One end of a toy gearbox's output shaft needs a piece that is bearing, thrust stop and power take-off in one. Take the face nearest the gears as zero and measure outward.

- At 0 an acetal gear, spinning at about 2,500 rpm, pushes lightly against it.
- The steel shaft is 1.5 mm, knurled to 1.55 over its last 5 mm, and ends at 6.9. The piece must turn with it and carry 8 mN m.
- An ABS side plate has a 6.2 mm bearing hole from 7.7 to 11.0, with a 0.3 mm lead-in at its inner end. The gear's push ends up on the plate's inner face.
- Outside the plate, children plug in a 3.2 mm hexagonal peg, 4 mm long.

It turns at 94 rpm, unlubricated. Inside the plate, stay within 8.5 mm of the axis: two bosses on the plate stand 9.0 mm from it. Yearly need: 200,000.

Acetal suits a piece that runs dry against ABS. Against the gear, which is acetal too, it would wear and squeal under load, but a push of a few hundredths of a newton is light enough. The piece is injection moulded along its axis with no slides.

The body is 7.2 mm across and steps down to a 6.0 mm journal at 7.7 mm. The journal has 0.2 mm of play in the plate, and the step passes the gear's push to the plate. Draft leaves the body 7.06 mm across at the step, and the hole's lead-in opens to 6.8, so the two meet on a ring 0.13 mm wide: enough for so light a push. The shaft's bore is 1.485 mm, so that the knurl bites over the full 5 mm. It is blind, and its bottom at 6.9 mm meets the shaft's end. That fixes where the thrust face sits without a gauge. Ahead of the bore, a 3.0 mm recess clears the shaft, so only the 5 mm that grips has to be pressed.

A 1.2 mm web parts this bore from the hexagonal socket, which is 3.3 mm across at its mouth and 6.3 deep. Its draft narrows it to 3.22 mm at the peg's tip, so the 3.2 mm peg still enters. The journal ends 14.4 mm out, 3.4 beyond the plate, where a child can see the socket.

CAD program (build123d, mm):

```python
"""Coupling. It is home when the shaft's end meets the bottom of its bore.
z runs outward along the shaft; the face nearest the gears, the brief's zero, lies at z = 9.8."""

import math
from build123d import *

DRAFT = 0.6
RIB = 1.2
GRIP = 0.015  # the bore is so much under the plain shaft; the knurl, 1.55 over its crests, is 0.065 larger than the bore
LEAD_IN = 0.3
DRIVE_HEX = 3.2
SHAFT = 1.5
GEAR_SHAFT_X = -13.3
GEAR_SHAFT_LENGTH = 30.0
RED_X = 9.8
COUPLING, COUPLING_BODY, COUPLING_END, COUPLING_SEAT, COUPLING_SOCKET, THRUST_X = 6.0, 7.2, 24.2, 5.0, 6.5, 17.5


def drafted(sketch, start, end, angle=DRAFT):
    """The sketch raised from one height to another: true to size at start, its sides leaning in toward end."""
    solids = []
    for face in sketch.faces():
        prism = Solid.extrude(Pos(Z=start) * face, (0, 0, end - start))
        sides = [f for f in prism.faces() if abs(f.normal_at().Z) < 0.5]
        solids.append(prism.draft(sides, Plane((0, 0, start), z_dir=(0, 0, end - start)), angle) if angle else prism)
    return Compound(solids)


def outline(*points):
    with BuildSketch() as s:
        with BuildLine():
            Polyline(*points, close=True)
        make_face()
    return s.sketch


def spots(points, d):
    with BuildSketch() as s:
        with Locations(*points):
            Circle(d / 2)
    return s.sketch


def hexagon(flats, turn=0):
    with BuildSketch() as s:
        RegularPolygon(flats / 2, 6, major_radius=False, rotation=turn)
    return s.sketch


def turned(*points, start=0, sweep=360):
    """The profile (r, z) revolved about z."""
    with BuildPart() as p:
        with BuildSketch(Plane.XZ.rotated((0, 0, start))):
            add(outline(*points))
        revolve(axis=Axis.Z, revolution_arc=sweep)
    return p.part


def bore(d, mouth, end, lead=0.15, through=False):
    """A hole along z, with a lead-in at its mouth (and at its end, if it goes through)."""
    step = math.copysign(lead, end - mouth)
    far = [(d / 2, end - step), (d / 2 + lead, end)] if through else [(d / 2, end)]
    return turned((0, mouth), (d / 2 + lead, mouth), (d / 2, mouth + step), *far, (0, end))


def taper(length, angle=DRAFT):
    return abs(length) * math.tan(math.radians(angle))


start = RED_X
widest = RED_X + 1
bottom = GEAR_SHAFT_X + GEAR_SHAFT_LENGTH
play = 0

shoulder, web, floor = THRUST_X - play, bottom + RIB, COUPLING_END - COUPLING_SOCKET
r = COUPLING_BODY / 2
with BuildPart() as p:
    add(turned((0, start), (r - taper(widest - start) - 0.02, start), (r, widest), (r - taper(shoulder - widest), shoulder), (COUPLING / 2, shoulder),
               (COUPLING / 2 - taper(COUPLING_END - shoulder), COUPLING_END - LEAD_IN), (COUPLING / 2 - LEAD_IN, COUPLING_END), (0, COUPLING_END)))
    mouth = max(start, bottom - COUPLING_SEAT)
    if mouth > start:
        add(drafted(spots([(0, 0)], 2 * SHAFT), start, mouth), mode=Mode.SUBTRACT)
    add(bore(SHAFT - GRIP, mouth, bottom), mode=Mode.SUBTRACT)
    add(drafted(hexagon(DRIVE_HEX + 0.1), COUPLING_END, max(web, floor)), mode=Mode.SUBTRACT)
    if web < floor:
        add(drafted(spots([(0, 0)], DRIVE_HEX - 0.2), floor, web), mode=Mode.SUBTRACT)

result = p.part
```
